- Upright board for the water, gas and air controls in a cabinet's wet bay.
- Datum: middle of its lower edge, seen from the front.
- Two steel rails behind it, at y = 20 and 540, with M5 threads at x = ±200. Posts 440 mm apart.
- Units on two M5 screws 56 mm apart, centred at (-143.4, 86), (12.5, 86), (173.4, 86) and (173.4, 208); 112 apart at (50, 182); 34 apart at (-55, 408).
- Valve blocks, M5: x = -173.4 and -113.4, y = 194 and 240; x = -37.6 and 191.4, y = 326 and 372.
- Cable holders, M5: (-110, 528), (55, 528), (-88, 385), (-88, 270), (70, 430), (-97, 70); on the rear face (-170, 370), (-110, 155).
- Cables and tubes pass at y = 487, x = -190, ±143.4 and ±60, in 32 mm grommets or free.
- Carries about 5 kg; 20 to 40 °C, wet.
- 40 boards a year.

Nearly everything hangs on M5 screws from the front, with little room for nuts behind. So the plate itself holds the threads. In PP I want about two diameters of thread, which 10 mm sheet gives. It also carries 5 kg easily between two rails and never rusts.

The plate is 430 × 560 mm, so it slips between the posts with 5 mm on each side and covers both rails. It is routed in one set-up and then tapped right through at 28 places.

PP grows by about 0.15 mm per metre and kelvin. Over the 520 mm between the rails and 20 K that is 1.6 mm. The four fixing holes are therefore 9 mm for M5 screws, with 2 mm of play all round. Their 19 mm counterbores sink the washers by half the thickness.

Five holes of 32 mm in one row let the cables and tubes through.

CAD program (build123d, mm):

```python
"""Valve plate."""

from math import radians, sin, sqrt
from build123d import *

SHEET = 10
CLEAT_PITCH = 185
FLOAT_HOLE = 9  # lets a PP panel grow on the welded stand
FLOAT_SINK = 19
GROMMET = 32
BORE = 320
SPRAY_ANGLE = 50
SPRAY_W = 40
PAD_T = 12
MANIFOLD_T = 33
TUBE = 40
STAND_TOP = 760
SHELF_TOP = 240
CARRIER_PITCH = 400
INNER_W = 430
EAR_PITCH = 56
AIR_X = 12.5
WAY_X = 60
WAY_Z = 687
REGULATOR_Z = 286
FILTER_Z = 408
RINSE_Z = 413
GAS_BLOCK_Z = 545
SOLENOID_AT = (50, 382)
SEAL_SWITCH_AT = (-55, 608)
SEAL_SWITCH_PITCH = 34
LEAK_AT = (-88, 193)
BLOCK_YS = (-27, 35)  # of both valve blocks, from the middle of a seat
BLOCK_SCREW_IN = 8
WATER_BLOCK_ENDS = (-38, 38)
GAS_BLOCK_ENDS = (-189, 56)
GAS_INLET = 30
CABLE_WAY_X = -190  # in the valve plate
CLIP_REACH = 9
CHEEK_FIXINGS = ((412, 32, 90), (490, 47, 120))
TIES = {  # tie mounts on each plate: place, and the bundle's angle to the plate's y
    "face plate": {"by the lock": (209, -70, 0), "by the door sensor": (209, 70, 0), "by the mushroom": (209, 160, 0), "over the bowl": (105, 205, 90)},
    "bulkhead": {"tubes below": (97, -170, 0), "tubes above": (97, 5, 0), "by the vibration switch": (-60, 88, -30), "by the left pad": (-178, -55, 0),
                 "keel left": (-120, -130, 90), "keel middle": (0, -130, 90), "by the right pad": (182, -65, 0)},
    "right cheek": dict(zip(("right cheek front", "right cheek rear"), CHEEK_FIXINGS)),
    "valve plate": {"top left": (-110, 728, 90), "top right": (55, 728, 90), "over the tee": (LEAK_AT[0], 585, 0), "under the tee": (LEAK_AT[0], 470, 0),
                    "over the manifold": (70, 630, 0)},
    "valve plate back": {"probe above": (-170, 570, 0), "probe below": (-110, 355, 35)},
    "rear post": {"post above": (0, 515, 0), "post below": (0, 315, 0)},  # alike from either end
    **{f"{side} riser": {f"{side} riser foot": (-CLEAT_PITCH, 0, 90), f"{side} riser head": (CLEAT_PITCH, 0, 90)} for side in ("left", "right")},  # under the ducts' screws
}
CLIPS = {  # P-clips for a single cable or tube, likewise
    "face plate": {"seal tube left": (-115, 209, -90), "seal tube right": (-15, 209, -90)},
    "left cheek": dict(zip(("left cheek front", "left cheek rear"), CHEEK_FIXINGS)),
    "valve plate": {"leak sensor clip": (LEAK_AT[0] - CLIP_REACH, 270, 0)},
    "mounting plate": {"fan clip": (-63, 255, 180)},
}
PAD_R = sqrt((BORE / 2) ** 2 - (SPRAY_W / 2) ** 2)
GALLERY_UP = PAD_T + MANIFOLD_T / 2
LINE_X = (PAD_R + GALLERY_UP) * sin(radians(SPRAY_ANGLE))
GAS_X = LINE_X + GAS_INLET
PX = (1, 0, 0)
NX = (-1, 0, 0)
PY = (0, 1, 0)
NY = (0, -1, 0)
PZ = (0, 0, 1)
SIDES = (-1, 1)
CUT = Mode.SUBTRACT


def at(x, y, z=0, way=PZ):
    """A place whose z points along way; on an upright face its y points up."""
    return Location(Plane((x, y, z), x_dir={PX: PY, NX: NY, PY: NX}.get(way, PX), z_dir=way))


def spots(points, z=0, way=PZ):
    return [at(x, y, z, way) for x, y in points]


def grid(dx, dy, nx=2, ny=2, centre=(0, 0)):
    return [(centre[0] + dx * (i - (nx - 1) / 2), centre[1] + dy * (j - (ny - 1) / 2)) for i in range(nx) for j in range(ny)]


FIXING_HOLES = {plate: [(x, y) for table in (TIES, CLIPS) for x, y, turn in table.get(plate, {}).values()] for plate in {**TIES, **CLIPS}}
VALVE_PLATE_HOLES = [(side * CARRIER_PITCH / 2, z - TUBE / 2) for side in SIDES for z in (SHELF_TOP, STAND_TOP)]
EAR_HOLES = [p for centre in ((-LINE_X, REGULATOR_Z), (GAS_X, REGULATOR_Z), (GAS_X, FILTER_Z), (AIR_X, REGULATOR_Z)) for p in grid(EAR_PITCH, 0, 2, 1, centre)]
EAR_HOLES += grid(2 * EAR_PITCH, 0, 2, 1, SOLENOID_AT) + grid(SEAL_SWITCH_PITCH, 0, 2, 1, SEAL_SWITCH_AT)
WATER_BLOCK_HOLES, GAS_BLOCK_HOLES = ([(x - i * BLOCK_SCREW_IN, y - j * BLOCK_SCREW_IN) for i, x in zip(SIDES, ends) for j, y in zip(SIDES, BLOCK_YS)]
                                      for ends in (WATER_BLOCK_ENDS, GAS_BLOCK_ENDS))
BLOCK_HOLES = [(x - LINE_X, RINSE_Z + y) for x, y in WATER_BLOCK_HOLES] + [(LINE_X + x, GAS_BLOCK_Z + y) for x, y in GAS_BLOCK_HOLES]
VALVE_PLATE_TAPS = EAR_HOLES + FIXING_HOLES["valve plate"] + FIXING_HOLES["valve plate back"] + BLOCK_HOLES


def block(x0, x1, y0, y1, z0, z1, mode=Mode.ADD):
    with Locations(((x0 + x1) / 2, (y0 + y1) / 2, (z0 + z1) / 2)):
        Box(abs(x1 - x0), abs(y1 - y0), abs(z1 - z0), mode=mode)


def drill(places, d, depth):
    with Locations(*places):
        Cylinder(d / 2, depth, align=(Align.CENTER, Align.CENTER, Align.MAX), mode=CUT)


def floating_holes(places, through=SHEET):
    drill(places, FLOAT_HOLE, through)
    drill(places, FLOAT_SINK, through - SHEET / 2)


low = SHELF_TOP - TUBE
with BuildPart() as part:
    block(-INNER_W / 2, INNER_W / 2, 0, STAND_TOP - low, -SHEET, 0)
    with Locations((0, -low)):
        floating_holes(spots(VALVE_PLATE_HOLES))
        drill(spots(VALVE_PLATE_TAPS), 5, SHEET)
        drill([at(x, WAY_Z) for x in (CABLE_WAY_X, -LINE_X, -WAY_X, WAY_X, LINE_X)], GROMMET, SHEET)  # cables and tubes pass here

result = part.part
```
